Two padded shoulder straps of a voice harness meet in a V on the chest. One visible piece has to join them there; the harness (0.4 kg) also gets hung up by this point. 120 harnesses a year.

Datum: the middle of the V's lower edge, x across, y up. The finished harness edge runs level to x = ±28, rises to (±53, 26), and has a level notch at y = 56 above the middle. A 0.5 mm tape is folded round this edge and covers 6 mm of it. The straps' 1 mm facings end on straight lines through (±6.7, 52.5) and (±50.7, 23.5), and a 6 mm bar of the same tape covers each of those seams. A rubber badge of 60 x 21 is sewn on at y = 25. Under it all lies 5 mm foam. It's worn next to clothing and gets rubbed.

If each strap's facing ran on to the middle, a seam would lie right where the harness hangs. So one piece of cloth crosses both straps, and the seams move out to the two slanted lines, under the tape bars.

The cloth is 1 mm thick like the facings, so the bars lie flat over the butted edges. It is cut flat as a single symmetrical shape, about 100 wide and 55 high. Its outer edge stays 0.5 mm inside the finished edge, which is the thickness of the tape that folds round it. The lower corners are rounded generously, because tape puckers when it is sewn round a sharp point. There are no holes or darts: the chest is flat here, and the badge is stitched straight through.

The part in build123d (millimetres):

```python
"""Chest panel. Joins the two straps at the point of the V."""

from build123d import *

FACE_T = 1
BINDING_T = 0.5
BINDING_W = 6
STRAP_OUTER = ((53, 26), (111, 107), (147, 170), (157, 210), (165, 270), (178, 352), (180, 412))
STRAP_INNER = ((114, 440), (107, 364), (97, 285), (72, 215), (45, 153), (7, 56))
V_POINT = 28
WING_TIP = (165, 107)
WING_R = 9
STRAP_START = ((5, 50), (49, 21))


def band(frame, start, end):
    """The strip of the flat between two lines parallel to that frame's x."""
    return frame * Face(Wire.make_polygon([(-900, start), (900, start), (900, end), (-900, end)]))


def frame_along(start, end):
    """A frame in the flat pattern whose x runs from one point to the other."""
    return Plane(start, x_dir=Vector(end) - Vector(start), z_dir=(0, 0, 1)).location


STRAP_END = frame_along(STRAP_INNER[0], STRAP_OUTER[-1])
CHEST_SEAM = frame_along(*STRAP_START) * Pos(0, BINDING_W / 2)  # it lies under a bar of the binding


def strap_outline(inset=0, run_on=0):
    """Half of the harness, that far inside its bound edges; it runs on by so much past the middle and past its rear end."""
    spare, notch = 2 * BINDING_W, STRAP_INNER[-1][1]
    ends = [tuple(Vector(b) + (Vector(b) - Vector(a)).normalized() * spare)[:2] for a, b in (STRAP_OUTER[-2:], STRAP_INNER[1::-1])]
    with BuildSketch(mode=Mode.PRIVATE) as strap:
        Polygon((-spare, 0), (V_POINT, 0), *STRAP_OUTER[:2], WING_TIP, *STRAP_OUTER[2:-1], *ends, *STRAP_INNER[1:], (-spare, notch), align=None)
        fillet(strap.vertices().sort_by_distance(WING_TIP)[0], WING_R)
        fillet(strap.vertices().sort_by_distance((V_POINT, 0))[0], 2 * WING_R)
        fillet([strap.vertices().sort_by_distance(p)[0] for p in STRAP_OUTER[1:3]], WING_R)
        if inset:
            offset(amount=-inset, kind=Kind.INTERSECTION)
        add([band(Rot(0, 0, 90), run_on, 900), band(STRAP_END, run_on, 900)], mode=Mode.SUBTRACT)
    return strap.sketch


with BuildPart() as panel:
    with BuildSketch():
        add(strap_outline(BINDING_T))
        add(band(CHEST_SEAM, 0, 900), mode=Mode.SUBTRACT)
        mirror(about=Plane.YZ)
    extrude(amount=FACE_T)

result = panel.part
```
